A small curved circuit board with three position sensors lies over the end of a motor's windings. It must be kept from touching the copper, and it needs something to be stuck to. Radii are from the motor's axis; angles are from the board's middle.

- Windings: end turns between radius 35.8 and 48.2 mm, at up to 42 V.
- Board: an arc from radius 41 to 52.5 mm, 50° each way. A tab 21 mm wide runs inward across the windings to the stator's bore, over a plastic liner that covers the stator's end from its bore out to radius 35.5 mm.
- Sensor legs pass down at radius 50.2 mm and beyond.
- Thickness available: 0.7 mm.
- Temperature: 115 °C for long periods.
- No fasteners can be reached here.
- Volume: 200,000 a year.

The job is to cover copper, so the windings set the width and the board sets the length. The arc runs from radius 35 to 49 mm. That covers the end turns on both sides, overlaps the liner by 0.5 mm in radius under the tab, and stops 1.2 mm short of the sensor legs, so it needs no holes for them. It reaches 54° each way, 4° past the board's ends, which gives about 3 mm of overhang at the board's inner edge for hand placing.

Polyester film is a good insulator at 42 V and keeps its strength at 115 °C. At 0.5 mm it is stiff enough to bridge the hollows between coils and fits the space.

Self-adhesive film needs no fasteners, and a steel-rule die cuts the flat shape in one stroke. The corners are rounded to 2 mm so that they do not start to peel.

CAD program (build123d, mm):

```python
"""Hall insulator."""

import math
from build123d import *

INSULATOR_R, INSULATOR_ANGLE, INSULATOR_T = (35, 49), 108, 0.5


def polar(radius, degrees, centre=(0, 0)):
    return centre[0] + radius * math.cos(math.radians(degrees)), centre[1] + radius * math.sin(math.radians(degrees))


def outline(corners, radius=0):
    """A closed outline through the corners, which are rounded if a radius is given."""
    clockwise = sum(a[0] * b[1] - b[0] * a[1] for a, b in zip(corners, [*corners[1:], corners[0]])) < 0
    with BuildSketch() as sketch:
        Polygon(*(corners[::-1] if clockwise else corners), align=None)
        if radius:
            fillet(sketch.vertices(), radius)
    return sketch.sketch


inner, outer = INSULATOR_R
with BuildPart() as insulator:
    with BuildSketch() as arc:
        Circle(outer)
        Circle(inner, mode=Mode.SUBTRACT)
        add(outline([(0, 0), *(polar(2 * outer, way * INSULATOR_ANGLE / 2) for way in (-1, 0, 1))]), mode=Mode.INTERSECT)
        fillet(arc.vertices(), 2)
    extrude(amount=INSULATOR_T)

result = insulator.part
```
